A sliding nut in a syringe pump's carriage is held in mesh, or let go, by turning a knob on its stem. This part closes the nut's bore and is what the knob's pin stands on. Distances in mm outward from the carriage's side face.
- Carriage: aluminium, M14 x 1 thread, 8.5 deep. The axis is 13 above the deck.
- Nut: 5.95 stem, sliding and central; its shoulder lies at -20.
- Spring on that shoulder: 10 outside, to be held 13 long, pressing outward with 24 N.
- Knob pin: brass, 3.03 diameter with 0.3 chamfers, 5.7 from the axis. In mesh its tip stands at +2, at any angle but one. At that angle it must drop 1.5 and stop.
- The pin presses with 128 N: 104 from the thread's flanks and 24 from the spring.
- It must come out for service.
- 1000 a year.

The pin carries the whole 128 N on a flat 2.43 mm across, which is 28 MPa, and slides under the spring's share whenever the knob is turned. An aluminium face would wear there, so the gland is stainless 303, turned from bar.

The flange is 2 mm thick, which puts its face where the pin's tip stands in mesh. At 19 mm in diameter it carries the pin all round and clears the deck by 3.5 mm. One hole, 3.2 mm wide and 1.5 mm deep, lets the pin drop. Its floor ends the nut's stroke, so the depth is the release travel. The gland may stop at any angle when it is screwed home, since the knob turns to find the hole.

The body reaches 7 mm into the carriage, which leaves the spring its 13 mm. A neck of 12.6 mm, below the thread's root, lets the flange seat fully. The 6.2 mm bore passes the stem with room to slide. Two flats, 17 mm apart, take a spanner.

CAD program (OpenSCAD, mm):

```openscad
// Gland.

$fn = 96;

NUT_TRAVEL = 1.5;
GLAND_D = 19;
GLAND_T = 2;
GLAND_FLATS = 17;
GLAND_THREAD = 14;
GLAND_L = 7;
GLAND_NECK = 12.6;
GLAND_NECK_L = 2;
GLAND_BORE = 6.2;
PIN_R = 5.7;
PIN_HOLE = 3.2;
eps = 0.01;

// A round piece about z, from [diameter, z] corners.
module turned(profile) {
    rotate_extrude()
        polygon([for (p = profile) [p[0] / 2, p[1]]]);
}

module gland() {
    difference() {
        intersection() {
            turned([
                [GLAND_BORE, -GLAND_L],
                [GLAND_THREAD - 1.4, -GLAND_L],
                [GLAND_THREAD, 0.7 - GLAND_L],
                [GLAND_THREAD, -GLAND_NECK_L],
                [GLAND_NECK, -GLAND_NECK_L],
                [GLAND_NECK, 0],
                [GLAND_D, 0],
                [GLAND_D, GLAND_T],
                [GLAND_BORE, GLAND_T]
            ]);
            cube([2 * GLAND_D, GLAND_FLATS, 2 * GLAND_D], center = true);
        }
        translate([-PIN_R, 0, GLAND_T - NUT_TRAVEL])
            cylinder(h = NUT_TRAVEL + eps, d = PIN_HOLE);
    }
}

gland();
```
